All the thrust of a ball screw, 3,500 N either way, goes into the bed through this part. The screw's axis runs 22 mm above the bed. Two angular contact bearings, 12 x 28 x 8 mm, sit side by side; a cover on the motor side presses on their outer rings and is held by four M3 screws on a 26 mm square. On the table side a 16 x 22 x 3 mm lip seal runs on a 16 mm sleeve. The bed offers M6 slot nuts 30 mm either side of the axis, and holes for M6 screws from below 15 mm either side, with a 4 mm locating pin hole beside one of them. The rails and their shoulders leave at least 45 mm free on each side. The table stops against this part with two faces that start 28 mm out and 6 mm up from the axis. 1,000 are needed a year.

Thrust 22 mm above the foot tries to tip the block. It is 22 mm thick, and four M6 screws at 9 kN keep its foot closed up to about 36 x 3 / 22 = 4.9 kN; two would let go at 2.9 kN.

The lower screws sit 12 mm from the cover's face. At mid-thickness their threads would touch the cover's screw holes, which are drilled 8.1 mm deep. The lower screws' own holes stop 1.7 mm short of the bearing bore.

The 28 mm seat is 17.5 mm deep, so the cover's spigot enters 1.5 mm before it meets the bearings. The shoulder behind them carries 3,500 N at about 27 MPa, which aluminium takes easily. At 74 mm wide and 41 mm high, the block meets both of the table's stop faces.

It is milled from 6061-T6 and anodised. Foot, bearing seat and seal seat are cut in one set-up, which fixes the screw's height.

The model, in CadQuery:

```python
"""Fixed block. The origin is on the screw's axis in the cover's face; z points to the table, y up."""

import cadquery as cq

PITCH = {2.5: 0.45, 3: 0.5, 4: 0.7, 5: 0.8, 6: 1, 8: 1.25}
TAP_DRILL = {3: 2.5, 4: 3.3, 5: 4.2, 6: 5, 8: 6.8}
CLEARANCE = {3: 3.4, 5: 5.5, 6: 6.6, 8: 9}
COUNTERBORE = {3: 6, 5: 9.5, 6: 11, 8: 14}
EDGE, SMALL_EDGE = 0.5, 0.3  # chamfers on edges and at the mouths of seats
DRILL_PAST = 3  # pitches that a tap drill goes past the thread
BASE_H = 30
CELL = 30
SEAT_DEEP = 0.5
SEAT_Z = BASE_H - SEAT_DEEP
AXIS_Z = SEAT_Z + 22
BLOCK_W, BLOCK_H, BLOCK_T = 74, 41, 22
BLOCK_SCREW, BLOCK_SINK = (6, 40), 8  # length
FOOT_SCREW = (6, 16)
FOOT_SCREW_IN = 12
FOOT_THREAD, FOOT_DRILL = 10.5, 12.5
BLOCK_DOWEL, BLOCK_DOWEL_IN, BLOCK_DOWEL_HOLE = (4, 10), 4.5, 5  # one pin places the block, which turns on it until it is square; it carries no thrust
BLOCK_DOWEL_SEAT = BLOCK_DOWEL[0] - 0.03  # reamed under size: the pin is pressed into the block
THRUST_BEARING = (12, 28, 8)  # the size of a BK12's pair; 7001B, 40 degrees, back to back
BEARING_SEAT = 17.5  # depth to the shoulder
LIP_SEAL, LIP_SEAL_SEAT = (16, 22, 3), 3.3
SHAFT_OPENING = 18.5
COVER_HOLES = 26
COVER_SCREW = (3, 8)
COVER_THREAD = 6.6

BLOCK_SCREW_YS, FOOT_SCREW_YS = (-CELL, CELL), (-CELL / 2, CELL / 2)
COVER_SPOTS = [(x, y) for y in (-COVER_HOLES / 2, COVER_HOLES / 2) for x in (-COVER_HOLES / 2, COVER_HOLES / 2)]


def drill_depth(size, thread):
    return thread + DRILL_PAST * PITCH[size]


def tapped_holes(part, face, spots, size, thread, drilled=None):
    """The part with tapped holes at the spots of a workplane that faces outward."""
    part = part.copyWorkplane(face).pushPoints(spots).hole(TAP_DRILL[size], drilled or drill_depth(size, thread))
    return part.copyWorkplane(face).pushPoints(spots).hole(size, thread)


def slab(width, height, thickness, below, corner=EDGE):
    """A chamfered plate from z = 0 up, whose lower edge lies at y = -below."""
    return (
        cq.Workplane("XY")
        .box(width, height, thickness, centered=(True, True, False))
        .translate((0, height / 2 - below, 0))
        .edges("|Z")
        .chamfer(corner)
        .faces("<Z or >Z")
        .edges()
        .chamfer(EDGE)
    )


below, size = AXIS_Z - SEAT_Z, BLOCK_SCREW[0]
bearing_r, seal_r, shaft_r = THRUST_BEARING[1] / 2, LIP_SEAL[1] / 2, SHAFT_OPENING / 2
seal_end = BEARING_SEAT + LIP_SEAL_SEAT

bore = (
    cq.Workplane("XZ")
    .polyline([
        (0, 0),
        (bearing_r + EDGE, 0),
        (bearing_r, EDGE),  # H7 seat of the 7001 pair
        (bearing_r, BEARING_SEAT),
        (seal_r + SMALL_EDGE, BEARING_SEAT),
        (seal_r, BEARING_SEAT + SMALL_EDGE),
        (seal_r, seal_end),
        (shaft_r, seal_end),
        (shaft_r, BLOCK_T),
        (0, BLOCK_T),
    ])
    .close()
    .revolve(360, (0, 0, 0), (0, 1, 0))
)

cover_face = cq.Workplane(cq.Plane(origin=(0, 0, 0), xDir=(1, 0, 0), normal=(0, 0, -1)))
top_face = cq.Workplane("ZX", origin=(0, BLOCK_H - below, 0))
foot_face = cq.Workplane("XZ", origin=(0, -below, 0))

block = slab(BLOCK_W, BLOCK_H, BLOCK_T, below).cut(bore)
block = tapped_holes(block, cover_face, COVER_SPOTS, COVER_SCREW[0], COVER_THREAD)
block = (
    block.copyWorkplane(top_face)
    .pushPoints([(BLOCK_T / 2, x) for x in BLOCK_SCREW_YS])
    .cboreHole(CLEARANCE[size], COUNTERBORE[size], BLOCK_SINK)
)
block = tapped_holes(block, foot_face, [(x, FOOT_SCREW_IN) for x in FOOT_SCREW_YS], FOOT_SCREW[0], FOOT_THREAD, FOOT_DRILL)
block = (
    block.copyWorkplane(foot_face)
    .pushPoints([(FOOT_SCREW_YS[1], BLOCK_DOWEL_IN)])
    .hole(BLOCK_DOWEL_SEAT, BLOCK_DOWEL_HOLE)
)

result = block
```
